The robot's tail blades are 0.3 mm PET film, and each needs a part that fastens it to its bar and backs its long edges when the water presses it that way.

Take the foot of the bar's centre line as origin, x aft, y up the bar. The bar is 6 mm wide, 28 mm tall and 4.5 mm thick. Screws of 1.7 mm, 6 mm long, enter it at y = 7 and 21 and must not come out behind. The film's lower edge runs from (3, 0) to (60, −12) and its upper edge from (3, 28) to (72, 62). The outer end of the blade should stay free to bend.

The water's push is about 0.05 N, reversing with every stroke, in cold sea water. Ten a year will do.

Fastening and backing can be one flat piece: a 6 × 28 mm strip that covers the bar's face, with two ribs that follow the film's edges.

The ribs are 1.2 mm wide and 1.5 mm thick. Each has a bending stiffness of 1,700 × 1.2 × 1.5³ / 12 = 574 N·mm², about three times that of the film at its 28 mm root. They run 70 % of the way along the edges, so the outer end stays free. They lie about 1 mm inside the film's outline.

Such slender ribs flex with every stroke, so the piece is sintered in PA12, which is tougher than a brittle resin. It lies flat in the powder, with the layers along the ribs.

With 1.5 mm of clamp and 0.3 mm of film, a 6 mm screw enters the 4.5 mm bar by 4.2 mm and stays inside. The holes are 2 mm. The ribs are not bonded, so on the return stroke the film can lift off them.

CAD program (build123d, mm):

```python
"""Fin clamp. Holds the film to the bracket; its two ribs stiffen the fin's edges."""

from build123d import *

SMALL_CLEAR = 2.0
FIN_BAR_W = 6
FIN_ROOT = 28
TAIL_L = 72
TAIL_UP = 34
TAIL_DOWN = 12
CLAMP_T = 1.5
FIN_SCREWS = (7, 21)
TAIL_CORNERS = [(-FIN_BAR_W / 2, 0), (FIN_BAR_W / 2, 0), (TAIL_L - 12, -TAIL_DOWN), (TAIL_L, FIN_ROOT + TAIL_UP), (FIN_BAR_W / 2, FIN_ROOT), (-FIN_BAR_W / 2, FIN_ROOT)]

with BuildPart() as clamp:
    with BuildSketch():
        with Locations((0, FIN_ROOT / 2)):
            RectangleRounded(FIN_BAR_W, FIN_ROOT, 1)
        for root, tip, inward in ((TAIL_CORNERS[1], TAIL_CORNERS[2], 1), (TAIL_CORNERS[4], TAIL_CORNERS[3], -1)):
            start = Vector(root) + Vector(-1, 2 * inward)
            end = start + (Vector(tip) - Vector(root)) * 0.7
            SlotCenterPoint((start + end) / 2, end, 1.2)
        with Locations(*[(0, w) for w in FIN_SCREWS]):
            Circle(SMALL_CLEAR / 2, mode=Mode.SUBTRACT)
    extrude(amount=CLAMP_T / 2, both=True)

result = clamp.part
```
